Job: stand on a strong spring under a rocking front axle and keep it level until a floor bump overcomes the spring. Two per vehicle, 400 a year.

Heights are from the floor plate's top, on the spring's axis:
- Die spring: 50 mm outside, 25 mm bore, 572 N/mm, 76 mm free. It stands on the plate and is 65 mm high when fitted.
- A shoulder screw stands on the plate: shoulder 10 x 16 mm, head 16 x 7 mm, with a 0.5 mm shim under the head. It limits the rise and is tightened from above.
- The level axle's flat underside is at 77.53 mm. Its pivot is 72 mm to the side and 43 mm up.
- A rubber buffer, 20 mm across, ends the axle's tilt. It stands on an upright rib, 35.8 mm from the spring's axis on the side away from the pivot, and reaches from 56.4 to 71.4 mm.
- The axle tilts 3° each way, and the part must follow and lean with it. The contact then sinks by up to 4.5 mm.
- Spring force: 6.3 kN level, 8.9 kN at full tilt.
- Floor dust; no lubrication.

Everything here is round about one axis, so I turn it from C45 and blacken it.

A 50 mm flange covers the spring at 65 mm. Below it a 24 mm stem guides the spring's bore with 0.5 mm a side. The stem ends 6 mm above the plate, so the 4.5 mm stroke leaves 1.5 mm. On top, a crown 30 mm across and 3 mm high meets the axle.

The screw's head must lie inside, so an 18.5 mm bore runs down from the crown to a floor at 15.5 mm; with the 0.5 mm shim that makes the 16 mm shoulder. The floor is 9.5 mm thick. Under the shim 6.3 kN on 113 mm² gives 56 MPa, and the 2.75 mm stem wall sees 34 MPa.

The hole through the floor is 10.6 mm, not a close fit on the 10 mm shoulder. Over 9.5 mm that play allows 3.5° of lean, and the axle asks for 3°.

That lean also needs room in two other places:
- Round the screw's head. At 3° the part has sunk 3.9 mm, and the head's top stands 16.1 mm above the middle of the floor. There the bore shifts by 0.84 mm. At 18.5 mm it gives the head 1.25 mm a side, which leaves 0.4 mm. A 17.5 mm bore would give 0.75 mm, and the hole's last play adds only 0.05 mm, so it would touch at about 2.9°.
- Beside the buffer, which is too near. The part leans about its foot, so the flange's top edge swings 3.3 mm outward, and the gap is 0.8 mm: it runs 2.5 mm into the rubber. The spring's top coil does so too, so a smaller flange is no cure. I ask the rib's designer to set the buffer and its rib 4 mm further out before this part is fitted, which leaves 1.4 mm. The rib must also be 0.2 mm lower, or the axle meets the buffer at 2.9°.

The model, in FreeCAD, without the buffer and its rib:

```python
"""Plunger. The base plate's top is z = 0. A shoulder screw holds it down on its spring, shimmed until it just touches the level cross rocker."""

import FreeCAD as App
import Part
from FreeCAD import Vector

PLATE = 9.53
LEAD_IN = 0.8  # chamfer of bores and shaft ends
CASTOR_H = 100
DIE_SPRING = dict(outer=50, bore=25, free_length=76, fitted_length=65)
PLUNGER_STEM, PLUNGER_HOLE, PLUNGER_BORE, PLUNGER_CROWN, PLUNGER_TRAVEL = 24, 10.6, 18.5, (30, 3), 6  # its hole and bore let it lean with the rocker
SHOULDER_SCREW = (10, 16)
PLUNGER_SHIM = (10.1, 16, 0.5)  # DIN 988 under that screw's head, picked at assembly so that the crown lies at most 0.1 under the level cross rocker
BASE_TOP = 32


def turned(profile):
    """The half section (r, z) of a round piece."""
    points = [Vector(r, 0, z) for r, z in profile]
    face = Part.Face(Part.makePolygon(points + points[:1]))
    return face.revolve(Vector(0, 0, 0), Vector(0, 0, 1), 360)


PLUNGER_H, PLUNGER_FLOOR = CASTOR_H + PLATE - BASE_TOP, SHOULDER_SCREW[1] - PLUNGER_SHIM[2]
PLUNGER_LOWER = [(PLUNGER_STEM / 2 - LEAD_IN, PLUNGER_TRAVEL), (PLUNGER_STEM / 2, PLUNGER_TRAVEL + LEAD_IN), (PLUNGER_STEM / 2, DIE_SPRING["fitted_length"]),
                 (DIE_SPRING["outer"] / 2, DIE_SPRING["fitted_length"])]
PLUNGER_UPPER = [(PLUNGER_CROWN[0] / 2 - LEAD_IN, PLUNGER_H), (PLUNGER_CROWN[0] / 2, PLUNGER_H - LEAD_IN), (PLUNGER_CROWN[0] / 2, PLUNGER_H - PLUNGER_CROWN[1]),
                 (DIE_SPRING["outer"] / 2, PLUNGER_H - PLUNGER_CROWN[1])]

plunger = turned([(0, PLUNGER_TRAVEL), *PLUNGER_LOWER, *reversed(PLUNGER_UPPER), (0, PLUNGER_H)])
plunger = plunger.cut(Part.makeCylinder(PLUNGER_HOLE / 2, PLUNGER_H))
plunger = plunger.cut(Part.makeCylinder(PLUNGER_BORE / 2, PLUNGER_H - PLUNGER_FLOOR, Vector(0, 0, PLUNGER_FLOOR)))

result = plunger
Part.show(result)
```
